- Carries the dirty-water tank in the tower of a cleaning robot: 350 N when full.
- Datum: a point on the centre line at the tank's floor; x rearward, y right.
- Tank floor: x -175 to 240, 406 wide. A sump hangs 20 mm below it, x 174 to 240, y 10 to 86.
- Side frames: inner faces 426 apart, leaning inward 5 degrees, with M6 screws 20 mm below the datum at x -115, 25 and 165.
- A filler neck passes the rear edge: an ellipse 156 x 110 centred on (330, -81).
- A 38 mm air hose rises at (-178, 0), cable looms at (-253, ±118).
- A fuse stand needs M5 at x -196, y -93 and -137. Tank stops and cover brackets also take M5.
- A bulkhead below is screwed up at x -223, y ±172. Through the shelf, its nuts also take the M5 screws of a camera mast, at x -223, y ±35, and two M5 shoulder screws that hold the hood.
- Room: x -320 to 289.
- Occasional spills. 300 a year.

The tank needs a flat floor, and the frames offer only upright faces to screw to. A sheet with a flange turned down along each side meets both, so I laser-cut it from 3 mm mild steel, bend it and paint it against the spills. The flanges lean with the frames, and they hold self-clinching nuts for the M6 screws.

Between the frames a strip about 300 mm long does the carrying. It sees 350 x 426 / 8 = 18,600 N mm, and with 300 x 3² / 6 = 450 mm³ that is 41 MPa. Even with free ends it would sag only 2.5 mm.

The plate is 581 mm long. Two notches open to its rear edge: one 96 mm wide with 10 mm of room round the sump, and a round one of 100 mm for the filler neck. Both are open because sump and neck come in from behind with their tanks. A rotomoulded tank can be several millimetres out, and a round notch of 90 mm would clear the neck by only about 1 mm, so the neck could strike the shelf. At 100 mm on the same centre, the notch leaves about 6 mm ahead of the neck and on either side. The M5 screws of fuse stand and tank stops also get clinch nuts, since 3 mm of thread is too short. Those of bulkhead, camera mast and hood find their nuts in the bulkhead, so they pass through plain 5.5 mm holes.

The model, in CadQuery:

```python
"""Upper shelf. Its top, where the brief has its datum, lies at z = 685."""

import math
import cadquery as cq

TOWER = ((90, -341, 333, 295, 5.2, 6), (240, -342, 328, 291, 5.2, 6), (390, -342, 321, 284, 4.7, 5.6),
         (540, -335, 306, 271, 3.9, 5.4), (690, -324, 293, 255, 3.1, 5.4), (820, -314, 278, 239, 2.9, 5.6),
         (910, -305, 266, 226, 2.8, 5.8), (970, -297, 250, 215, 2.6, 5.4), (1015, -291, 245, 207, 2.5, 5.2),
         (1040, -275, 240, 201, 2.5, 5), (1056, -236, 165, 190, 2.5, 3.6), (1070, -192, 75, 170, 2.5, 2.9),
         (1077, -132, 10, 100, 2.2, 2.2), (1079, -72, -32, 25, 2, 2), (1079, -20, -68, -40, 2, 2))
SIDE_BOW = 0.025                          # the sides are slightly crowned in plan
WALL = 3
GLUE = 0.1                                # bond line behind a cover
SCOOP_TOP, SCOOP_KNEE, SCOOP_END, SCOOP_DEPTH = 912, 868, 700, 21
SCOOP_HALF, SCOOP_TAPER, SCOOP_BLEND = 116, 0.14, 42
BEND_R = {1.5: 2, 2: 2.5, 3: 4, 4: 5, 5: 7}           # inside radius for each sheet
CLEAR = {3: 3.4, 4: 4.5, 5: 5.5, 6: 6.6, 8: 9}        # clearance hole for each screw
CLINCH = {4: 5.4, 5: 6.4, 6: 8.7}                     # hole for each self-clinching nut
BRACKET_W = 30
END_BRACKET_W = 18
DECK_TOP = 204
FRAME_T, FRAME_SPAN, FRAME_FOOT_Y, FRAME_LEAN = 3, (-140, 190), 255, 5
FRAME_MID = sum(FRAME_SPAN) / 2
UPPER_SHELF = 685
BULKHEAD_X = -210
TANK_R = 60
TANK_EDGE_R = 12
TANK_ROOM = 10
TANK_PLAY = 1
DIRTY_TANK = (UPPER_SHELF, 912, 240)      # floor, roof, rear wall: 28 L to the brim
DIRTY_FRONT = -175
SUMP_Y = 48
SUMP = (66, 76, 20)
NECK_AT = (336, -81, 689)
FILLER_D = 90
HOSE_D = 38
BLOWER_X = -178
FUSE_BOX_AT = (-157, -115, 924)
FUSE_STAND_X = -181
GROMMET_HOLE = (32, 64, 50)
UP = cq.Vector(0, 0, 1)
SIDES = (-1, 1)


def plan(s):
    """The section at s, on the cubic B-spline that the rows control."""
    k = max(min(int(s), len(TOWER) - 4), 0)
    t = s - k
    weights = ((1 - t) ** 3, 3 * t ** 3 - 6 * t * t + 4, -3 * t ** 3 + 3 * t * t + 3 * t + 1, t ** 3)
    return [sum(w * v for w, v in zip(weights, column)) / 6 for column in zip(*TOWER[k:k + 4])]


def ease(value, start, end):
    t = min(max((value - start) / (end - start), 0), 1)
    return t * t * (3 - 2 * t)


def skin_point(s, angle):
    """The point of the section s at that angle from the rear, with the hood's scoop sunk in."""
    z, front, rear, half, full_front, full_rear = plan(s)
    c, n = math.cos(angle), math.sin(angle)
    full = full_front if c < 0 else full_rear
    reach = (abs(c) ** full + abs(n) ** full) ** (-1 / full)
    x, y = (front + rear) / 2 + (rear - front) / 2 * reach * c, half * reach * n * (1 - SIDE_BOW * (reach * c) ** 2)
    if c < 0:
        rim = SCOOP_HALF - SCOOP_TAPER * (SCOOP_TOP - z)
        x += SCOOP_DEPTH * ease(z, SCOOP_TOP, SCOOP_KNEE) * ease(z, SCOOP_END, SCOOP_KNEE) * ease(abs(y), rim, rim - SCOOP_BLEND)
    return cq.Vector(x, y, z)


def skin_normal(s, angle, step=1e-3):
    around = skin_point(s, angle + step) - skin_point(s, angle - step)
    return around.cross(skin_point(s + step, angle) - skin_point(s - step, angle)).normalized()


def last_true(test, low, high):
    for _ in range(36):
        middle = (low + high) / 2
        low, high = (middle, high) if test(middle) else (low, middle)
    return low


def level(z):
    return last_true(lambda s: plan(s)[0] < z, -1, len(TOWER) - 3)


def on_skin(start, way, inset=0.0):
    """The tangent plane where a line from start leaves the skin, sunk by inset: z points out, x lies level."""
    def polar(point):
        s = level(point.z)
        _, front, rear, half, _, _ = plan(s)
        along = (2 * point.x - front - rear) / (rear - front)
        return s, math.atan2(point.y / half / (1 - SIDE_BOW * along ** 2), along)

    def inside(point):
        s, angle = polar(point)
        centre = cq.Vector(sum(plan(s)[1:3]) / 2, 0, point.z)
        return point.z < plan(len(TOWER) - 3)[0] and (point - centre).Length < (skin_point(s, angle) - centre).Length

    start, way = cq.Vector(start), cq.Vector(way)
    s, angle = polar(start + way * last_true(lambda t: inside(start + way * t), 0, 800))
    normal = skin_normal(s, angle)
    return cq.Plane(skin_point(s, angle) - normal * inset, xDir=UP.cross(normal), normal=normal)


def on_side(x, z, side):
    return on_skin((x, 0, z), (0, side, 0))


def on_end(y, z, end):
    return on_skin((0, y, z), (end, 0, 0))


def seated(plane, width, height, gap=GLUE / 2):
    """The plane's origin, moved until a pad of that size lies one gap under the cover."""
    spots = [(u * width / 2, v * height / 2, -20) for u in (*SIDES, -0.6, 0.6) for v in SIDES]
    corners = [on_skin(plane.toWorldCoords(spot), plane.zDir, WALL + gap).origin for spot in spots]
    return plane.origin + plane.zDir * min((corner - plane.origin).dot(plane.zDir) for corner in corners)


def frame_y(z):
    """Inner face of the leaning side frames."""
    return FRAME_FOOT_Y - (z - DECK_TOP) * math.tan(math.radians(FRAME_LEAN))


def bracket_place(skin, lean, height, width=BRACKET_W):
    """The heel of an angle bracket whose leg lies against the cover; x points out."""
    out, tilt = cq.Vector(skin.zDir.x, skin.zDir.y, 0).normalized(), math.radians(lean)
    pad = seated(cq.Plane(skin.origin, xDir=skin.xDir, normal=out * math.cos(tilt) + UP * math.sin(tilt)), width, 22)
    return cq.Plane(pad + (out * math.tan(tilt) - UP) * (pad.z - height), xDir=out, normal=UP)


def bracket_holes(brackets, reach):
    """Plan positions of the holes at that reach inward from each heel."""
    return [p.toWorldCoords((-reach, 0, 0)).toTuple()[:2] for p in brackets]


PAD_Z = 17
FLANK_LEAN = 9
NOSE_LEAN = 5
END_LEAN = 6
LONG_REACH = 49
SHORT_REACH = 26
NOSE_REACH = 94
STOP_REACH = 15
FLANK_BRACKETS = [bracket_place(on_side(-175, UPPER_SHELF + PAD_Z, s), FLANK_LEAN, UPPER_SHELF) for s in SIDES]
NOSE_BRACKETS = [bracket_place(on_end(s * 78, UPPER_SHELF + PAD_Z, -1), NOSE_LEAN, UPPER_SHELF) for s in SIDES]
REAR_BRACKETS = [bracket_place(on_end(s * 160, UPPER_SHELF + PAD_Z, 1), END_LEAN, UPPER_SHELF, width=END_BRACKET_W) for s in SIDES]
FLANK_SCREWS = bracket_holes(FLANK_BRACKETS, LONG_REACH)
NOSE_STUDS = bracket_holes(NOSE_BRACKETS, NOSE_REACH)
REAR_BRACKET_SCREWS = bracket_holes(REAR_BRACKETS, SHORT_REACH)
STOP_SCREWS = [(DIRTY_FRONT - TANK_PLAY - STOP_REACH, 60), (DIRTY_TANK[2] + TANK_PLAY + STOP_REACH, -20)]
MAST_SCREWS = [(BULKHEAD_X - 13, s * 35) for s in SIDES]
BULKHEAD_SCREWS = [(BULKHEAD_X - 13, s * 172) for s in SIDES]
FUSE_STAND_SCREWS = [(FUSE_STAND_X - 15, FUSE_BOX_AT[1] + s * 22) for s in SIDES]
UPPER_GROMMETS = [(-253, s * 118) for s in SIDES]


def shelf(top, front, rear, radius):
    """A tank shelf with a flange turned down against each side frame."""
    lean = math.radians(FRAME_LEAN)
    inset = FRAME_T / 2 / math.cos(lean)
    across, rise = FRAME_T / 2 * math.cos(lean), FRAME_T / 2 * math.sin(lean)
    foot_y, foot_z = frame_y(top - 32) - inset, top - 32
    section = [
        (frame_y(top - FRAME_T) - 2 * inset, top - FRAME_T),
        (foot_y - across, foot_z - rise),
        (foot_y + across, foot_z + rise),
        (frame_y(top), top),
    ]
    section += [(-y, z) for y, z in section[::-1]]
    body = (
        cq.Workplane("YZ", origin=(FRAME_SPAN[0], 0, 0))
        .polyline(section).close()
        .extrude(FRAME_SPAN[1] - FRAME_SPAN[0])
        .edges("|X").edges(">>Z[-2]").fillet(BEND_R[FRAME_T])
        .edges("|X and >Z").fillet(BEND_R[FRAME_T] + FRAME_T)
    )

    plate = (
        cq.Workplane(origin=(front, 0, top - FRAME_T))
        .box(rear - front, 2 * round(frame_y(top) - 9), FRAME_T, centered=(False, True, False))
        .edges("|Z and <X").fillet(radius)
        .edges("|Z and >X").fillet(TANK_R)
    )
    body = body.union(plate)

    for side in SIDES:
        flange = cq.Plane((FRAME_MID, side * frame_y(top - 20), top - 20), xDir=(1, 0, 0),
                          normal=(0, side * math.cos(lean), math.sin(lean)))
        body = (
            body.copyWorkplane(cq.Workplane(flange))
            .pushPoints([(-140, 0), (0, 0), (140, 0)])
            .hole(CLINCH[6], 2 * FRAME_T)
        )
    return body


part = (
    shelf(UPPER_SHELF, -305, 276, 130)
    .copyWorkplane(cq.Workplane(origin=(0, 0, UPPER_SHELF)))
    .pushPoints([(BLOWER_X, 0)]).hole(HOSE_D + 10)
    .pushPoints(FLANK_SCREWS + REAR_BRACKET_SCREWS + STOP_SCREWS + FUSE_STAND_SCREWS).hole(CLINCH[5])
    .pushPoints(UPPER_GROMMETS).hole(GROMMET_HOLE[0])
    .pushPoints(BULKHEAD_SCREWS + MAST_SCREWS + NOSE_STUDS).hole(CLEAR[5])
    # the filler neck rises through this notch, with room for a tank that is a little out
    .pushPoints([(DIRTY_TANK[2] + TANK_ROOM + FILLER_D / 2, NECK_AT[1])]).hole(FILLER_D + TANK_ROOM)
)

# the tank's sump hangs in this notch
sump_notch = (
    cq.Workplane(origin=(DIRTY_TANK[2], SUMP_Y, UPPER_SHELF))
    .rect(2 * (SUMP[0] + TANK_ROOM), SUMP[1] + 2 * TANK_ROOM)
    .extrude(-FRAME_T)
    .edges("|Z").fillet(TANK_EDGE_R)
)

result = part.cut(sump_notch)
```
